First rotor of a two-stage 40 mm fan. It turns at 12,000 rpm, anticlockwise seen from the inlet, and must give about 150 Pa of blade work at 20 m³/h. Heights are from the back end of the bearing tube, toward the inlet.

- Duct radius: 18.7 at height 4, 18.87 at 18, then flaring to the mouth at 20.
- Steel motor cup to be carried: 18.4 across, heights 5.9 to 17.5, outer corner radius 2.1, sheet 0.7; its end has a 5 mm centre hole and four 1.6 mm holes at radius 5.
- Shaft: 1.99 across, up to height 18.6, knurled above 15.7, necked to 1.7 at 16.8 to 17.4.
- Preload spring: 2.9 across, pushes with 2.5 N at height 15.7.
- Tube: ends at 13.5, 6.2 across. If the rotor is pushed in, it must stop there in less than 0.7 mm, before the cup's end meets the stator.
- Stator: top at 16.1, 14.6 across there, with a 6.3 mm bore that leaves the way to the tube's end open.
- Circuit board: top at 3.4, radius 10.
- Room for balancing putty at two heights; 70 °C; V-0.
- 300,000 a year.

Blades, hub and motor cup have to run as one body, so PBT-GF30 V0 is moulded over the cup and shaft. The plastic fills the cup's holes, which carry the torque, and a 5.8 mm boss inside clamps its end. The shaft is held by its knurl and neck.

Five blades wrap 64° each, 320° in all. They don't overlap in plan, so a straight-pull tool frees them. At mean radius they steepen from about 27° to 44°, which turns the air gradually. Tips at 18.2 mm leave 0.5 to 0.7 mm in the throat.

The hub is 20.6 mm across, about 1 mm of plastic round the cup. Beneath the blades it narrows toward its rim for draft. The rim stands 1 mm past the cup and gives one balancing groove; the cup's inner corner gives the other.

A 3.2 mm recess in the boss centres the spring. The boss ends 0.5 mm above the tube and lands there if the rotor is pushed in, with 0.2 mm still left between cup and stator.

The model, in FreeCAD:

```python
"""Front impeller."""

import FreeCAD as App
import Part
from FreeCAD import Vector
from math import cos, radians, sin, tan

SIDE = 40
BORE_R = 18.6
DRAFT = 0.5
SLOPE = tan(radians(DRAFT))
REAR_L = 20
BEARING_BORE, BEARING_D, BEARING_W = 2, 5, 2.3  # 682ZZ
TUBE_L = 13.5
UPPER_BEARING_Z = 11
SHAFT_D, SHAFT_L, SHAFT_Z, SHAFT_CHAMFER = BEARING_BORE - 0.01, 20, -1.4, 0.25
NECK_D, NECK_Z, NECK_W = 1.7, 16.8, 0.6
SPRING_L = 2.4
SPRING_Z = UPPER_BEARING_Z + BEARING_W
HUB_SEAT_Z = SPRING_Z + SPRING_L
HUB_R, HUB_Z, HUB_TOP, NOSE_R, DIMPLE_D, TIP_R = 10.3, 4.9, 19, 3.2, 3.4, 18.2
GATE_R, GATE_D, GATE_DEPTH = 2.7, 1.4, 0.15
HUB_BOSS_D, SPRING_CUP_D, END_GAP = 5.8, 3.2, 0.5  # pushed in, the hub lands on the tube before the magnet meets the board
YOKE_D, YOKE_T, YOKE_TOP, YOKE_FILLET, YOKE_HOLE_D = 18.4, 0.7, 17.5, 1.4, 5
KEYS, KEY_D, KEY_R = 4, 1.6, 5
MAGNET_L = 9.5
YOKE_Z = YOKE_TOP - YOKE_T - YOKE_FILLET - MAGNET_L  # the magnet is pushed in up to the yoke's corner, flush with its rim
FRONT_BLADES = (5, 64, (16.4, 6.4), (18.6, 5))
BLADE_T = (0.7, 1.3, 1.5, 1.4, 1.3, 1.2, 1)  # along the axis, from the leading edge back
ROOT_R = 9.4
CAMBER = 0.3
TIP_FILLET = 1


def cylinder(diameter, length, z, x=0, y=0):
    return Part.makeCylinder(diameter / 2, length, Vector(x, y, z))


def cone(bottom_r, top_r, length, z=0):
    return Part.makeCone(bottom_r, top_r, length, Vector(0, 0, z))


def top_edge(shape):
    return max(shape.Edges, key=lambda edge: edge.BoundBox.ZMin)


def blade_stations(count, wrap, root, tip):
    """For each section of a blade: its outward direction, its middle height at root and tip, and its thickness. It steepens toward the trailing edge."""
    for k, thickness in enumerate(BLADE_T):
        along = k / (len(BLADE_T) - 1)
        rise = along * (1 - CAMBER + CAMBER * along)
        a = radians(wrap * along)
        outward = Vector(cos(a), -sin(a), 0)
        root_z, tip_z = (lead + (trail - lead) * rise for lead, trail in (root, tip))
        yield outward, root_z, tip_z, thickness


def loft(sections):
    wires = []
    for outward, points in sections:
        corners = [outward * r + Vector(0, 0, z) for r, z in points]
        wires.append(Part.makePolygon(corners + corners[:1]))
    return Part.makeLoft(wires, True, False, False, 8)


def under_blade(blades):
    """The room beneath a blade, down past the hub's rim."""
    return loft([
        (outward, [
            (ROOT_R, 0),
            (SIDE / 2, 0),
            (SIDE / 2, root + (tip - root) * (SIDE / 2 - ROOT_R) / (BORE_R - ROOT_R)),
            (ROOT_R, root),
        ])
        for outward, root, tip, _ in blade_stations(*blades)
    ])


def make_shaft():
    shaft = cylinder(SHAFT_D, SHAFT_L, SHAFT_Z)  # knurled in the hub
    shaft = shaft.makeChamfer(SHAFT_CHAMFER, [top_edge(shaft)])
    neck = cylinder(BEARING_D, NECK_W, NECK_Z).cut(cylinder(NECK_D, NECK_W, NECK_Z))
    return shaft.cut(neck)


blades = FRONT_BLADES

# Beneath the blades the hub is drafted toward its rim
waist = HUB_R - (HUB_TOP - NOSE_R - HUB_Z) * SLOPE
relief = under_blade(blades).cut(
    cone(waist - (HUB_TOP - NOSE_R) * SLOPE, waist + NOSE_R * SLOPE, HUB_TOP)
)

left, right = Vector(-TIP_R, 0, 0), Vector(TIP_R, 0, 0)
outline = Part.Wire([
    Part.Arc(left, Vector(0, -TIP_R, 0), right).toShape(),
    Part.LineSegment(right, left).toShape(),
])
plan = Part.Face(outline).extrude(Vector(0, 0, REAR_L))
plan = plan.makeFillet(TIP_FILLET, [e for e in plan.Edges if e.BoundBox.ZLength > REAR_L / 2])
blade = loft([
    (outward, [
        (ROOT_R, root - t / 2),
        (BORE_R, tip - t / 2),
        (BORE_R, tip + t / 2),
        (ROOT_R, root + t / 2),
    ])
    for outward, root, tip, t in blade_stations(*blades)
]).common(plan)

hub_l = HUB_TOP - HUB_Z
part = cone(HUB_R, HUB_R - hub_l * SLOPE, hub_l, HUB_Z)
part = part.makeFillet(NOSE_R, [top_edge(part)])
turns = [360 / blades[0] * i for i in range(blades[0])]
for turn in turns:
    part = part.cut(relief.rotated(Vector(0, 0, 0), Vector(0, 0, 1), turn))
for turn in turns:
    part = part.fuse(blade.rotated(Vector(0, 0, 0), Vector(0, 0, 1), turn))

# Balancing grooves, where putty brings each rotor to grade G6.3: inside this rim, and in the yoke's corner behind the magnet
part = part.cut(cylinder(YOKE_D, YOKE_Z, 0))

# The hub grips the yoke through its holes, and the shaft by its neck
yoke = cylinder(YOKE_D, YOKE_TOP - YOKE_Z, YOKE_Z)
yoke = yoke.makeFillet(YOKE_FILLET + YOKE_T, [top_edge(yoke)])
part = part.cut(yoke)
part = part.fuse(cylinder(YOKE_HOLE_D, YOKE_T, YOKE_TOP - YOKE_T))
for i in range(KEYS):
    a = radians(360 / KEYS * i)
    part = part.fuse(cylinder(KEY_D, YOKE_T, YOKE_TOP - YOKE_T, KEY_R * cos(a), KEY_R * sin(a)))
boss_z = TUBE_L + END_GAP
part = part.fuse(cylinder(HUB_BOSS_D, YOKE_TOP - YOKE_T - boss_z, boss_z))
part = part.cut(cylinder(SPRING_CUP_D, HUB_SEAT_Z - boss_z, boss_z))
part = part.cut(make_shaft())

dimple_l = HUB_TOP - SHAFT_Z - SHAFT_L + SHAFT_CHAMFER
part = part.cut(cone(SHAFT_D / 2 + 0.1, DIMPLE_D / 2, dimple_l, HUB_TOP - dimple_l))
part = part.cut(cylinder(GATE_D, GATE_DEPTH, HUB_TOP - GATE_DEPTH, -GATE_R))

result = part.removeSplitter()
Part.show(result)
```
